This shaft carries one driven wheel of a parcel robot and takes its torque from a gearmotor through a flexible coupling. All lengths run from the gearmotor's face toward the wheel.

- Bearings: two, bore 12 mm, at 20 to 28 and 32 to 40 mm, with a 4 mm spacer between their inner rings and another from 40 to 44 mm.
- Wheel hub: bore 12 mm from 44 to 55 mm, with a keyway for a 4 x 4 x 8 mm key. A cap on its outer face clamps the hub by one central M5 screw.
- Coupling: a four-armed spider, 16.5 mm across, lies from 12.4 to 17.9 mm. Its arms are 4 mm wide. The gearmotor's half has two jaws, which end at 17.6 mm.
- Load: 175 N radially at 42.5 mm, 75 N sideways at the tread, 40 mm from the axis, and 1.2 N m at up to 750 rpm.
- Needed: 5,000 a year.

Everything on the shaft is clamped in one stack. A 16.5 mm head ends in a shoulder at 20 mm, and the end screw pulls hub, spacers and inner rings against it. The shaft stops at 54.5 mm, half a millimetre inside the hub's face, so that the cap presses on the hub and not on the shaft.

The head doubles as the coupling's second half. Two opposite jaws, 5.3 mm high, are milled into it and leave 4 mm for the spider's arms.

It is turned from pre-hardened 42CrMo4. The bearing journal is ground to a light press fit, and the wheel seat is 0.03 mm smaller, so the bearings slide over it. Bending is worst at the keyway, at about 3,400 N mm / 115 mm³ = 30 MPa, which is low for this steel. The thin spot is the 1 mm left between the keyway's floor and the M5 thread.

The part in build123d (millimetres):

```python
"""Axle."""

import math
from build123d import *

WHEEL_OUT = 55
AXLE_D = 12
BEARING_W = 8
BEARING_Z = 20
SPACER_L = 4
BEARING_END = BEARING_Z + 2 * BEARING_W + SPACER_L
JOURNAL_D, SEAT_D, AXLE_HEAD_D, AXLE_START, AXLE_END = 12.01, 11.98, 16.5, 12.7, WHEEL_OUT - 0.5
KEY_Z, CAP_THREAD = 49, 14
SPIDER_W = 4
JAW_ROOT = 18
X = Vector(1, 0, 0)
Z = Vector(0, 0, 1)
UP = (Align.CENTER, Align.CENTER, Align.MIN)
SIDES = (-1, 1)


def tan(degrees):
    return math.tan(math.radians(degrees))


def patch(xs, ys, radius=0, z=0):
    """A rectangle between two x and two y."""
    with BuildSketch(Plane.XY.offset(z)) as sketch:
        with Locations((sum(xs) / 2, sum(ys) / 2)):
            Rectangle(abs(xs[1] - xs[0]), abs(ys[1] - ys[0]))
        if radius:
            fillet(sketch.vertices(), radius)
    return sketch.sketch


def pegs(places, d, zs, draft=0):
    """Round bosses or cores, d across at the first z, that narrow toward the second."""
    with BuildPart() as body:
        with Locations(*[Plane((x, y, zs[0]), z_dir=(0, 0, zs[1] - zs[0])) for x, y in places]):
            high = abs(zs[1] - zs[0])
            if draft:
                Cone(d / 2, d / 2 - high * tan(draft), high, align=UP)
            else:
                Cylinder(d / 2, high, align=UP)
    return body.part


def turned(*points):
    """A round piece from its half section (diameter, z)."""
    with BuildPart() as piece:
        with BuildSketch(Plane.XZ):
            Polygon(*[(d / 2, z) for d, z in points], align=None)
        revolve(axis=Axis.Z)
    return piece.part


def axle_profile(stock=0):
    """From the wheel's end to the head."""
    return [(SEAT_D - 1, AXLE_END), (SEAT_D, AXLE_END - 0.5), (SEAT_D, BEARING_END + 1.5), (JOURNAL_D + stock, BEARING_END + 0.5), (JOURNAL_D + stock, BEARING_Z), (AXLE_HEAD_D, BEARING_Z), (AXLE_HEAD_D, AXLE_START)]


def jaws(hand, z):
    """Two opposite jaws of the coupling; the spider's arms lie between them and the other half's."""
    with BuildSketch(Plane.XY.offset(z)) as sketch:
        add([patch((s * SPIDER_W / 2, s * AXLE_HEAD_D), (s * hand * SPIDER_W / 2, s * hand * AXLE_HEAD_D)) for s in SIDES])
        Circle(AXLE_HEAD_D / 2, mode=Mode.INTERSECT)
    return sketch.sketch


with BuildPart() as axle:
    add(turned((0, AXLE_END), *axle_profile(), (0, AXLE_START)))
    add(pegs([(0, 0)], AXLE_HEAD_D, (AXLE_START, JAW_ROOT)), mode=Mode.SUBTRACT)
    extrude(jaws(1, AXLE_START), amount=JAW_ROOT - AXLE_START)
    with Locations((0, 0, AXLE_END)):
        Hole(2.5, CAP_THREAD)
        Hole(2.1, CAP_THREAD + 3)
    with BuildSketch(Plane((AXLE_D / 2 - 2.5, 0, KEY_Z), x_dir=Z, z_dir=X)):  # DIN 6885 keyway
        SlotOverall(8.2, 4)
    extrude(amount=4, mode=Mode.SUBTRACT)

result = axle.part
```
